A bar with 34 sensor amplifiers stands on a tool's end plate. Higher up, it needs a tie to the tool's two legs. Datum: midway between the legs, on their robot-side face; x across, y toward the robot, mm.
- Legs: inner edges at x = ±47, M3 threads 8 deep at x = ±50.75. Lids begin at x = ±54.5 and must stay free.
- Bar: 16 wide, centred, its face made to suit the tie; takes one M4 screw from the mould side.
- Optical fibres cross in front of the tie at x = 23 to 30, their near side at y = 7.1.
- Amplifier covers swing past the leg screws at y = 15.
- The bar pushes or pulls with 22 N along y.
- Five a year.

The fibres decide the shape. Between the legs the bridge is only 6 mm thick, which leaves them 1.1 mm. At the ends it rises to lugs 10 mm high. An M3 × 16 screw there has 6 mm of thread in the leg, and its head ends at 13 mm, 2 mm below the swinging covers.

It is 108 mm long, so each end stops 0.5 mm short of a lid, and 12 mm wide.

With 22 N in the middle of a 101.5 mm span, the moment is 0.56 N m. The 4.5 mm screw hole leaves 7.5 × 6 mm, or 45 mm³, so the stress is 12 MPa. Milling from 6061-T6 gives the lugs and the web in one piece; a bent strip would not give seats this short and flat.

The model, in FreeCAD:

```python
"""Bridge. x is across; z points to the robot, as the brief's y does, but z = 0 is the top of the lugs and the legs' face is z = -10."""

import FreeCAD as App
import Part
from FreeCAD import Vector

CLEARANCE = {3: 3.4, 4: 4.5, 5: 5.5, 6: 6.6}
RAIL_X = 68
FIXING_X = 17.25
BRIDGE_L = 108
BRIDGE_H = 12
BRIDGE_T = 6
LUG_X, LUG_IN, LUG_T, LUG_SCREW = RAIL_X - FIXING_X, 44, 10, 3  # low enough for the amplifier covers to swing past the screw heads


def bore(d, depth, x=0):
    """A hole down from z = 0 at x."""
    return Part.makeCylinder(d / 2, depth, Vector(x, 0, 0), Vector(0, 0, -1))


bridge = Part.makeBox(BRIDGE_L, BRIDGE_H, LUG_T, Vector(-BRIDGE_L / 2, -BRIDGE_H / 2, -LUG_T))
bridge = bridge.cut(Part.makeBox(2 * LUG_IN, BRIDGE_H, LUG_T - BRIDGE_T, Vector(-LUG_IN, -BRIDGE_H / 2, BRIDGE_T - LUG_T)))
bridge = bridge.cut(bore(CLEARANCE[4], LUG_T))
for x in (-LUG_X, LUG_X):
    bridge = bridge.cut(bore(CLEARANCE[LUG_SCREW], LUG_T, x))

result = bridge
Part.show(result)
```
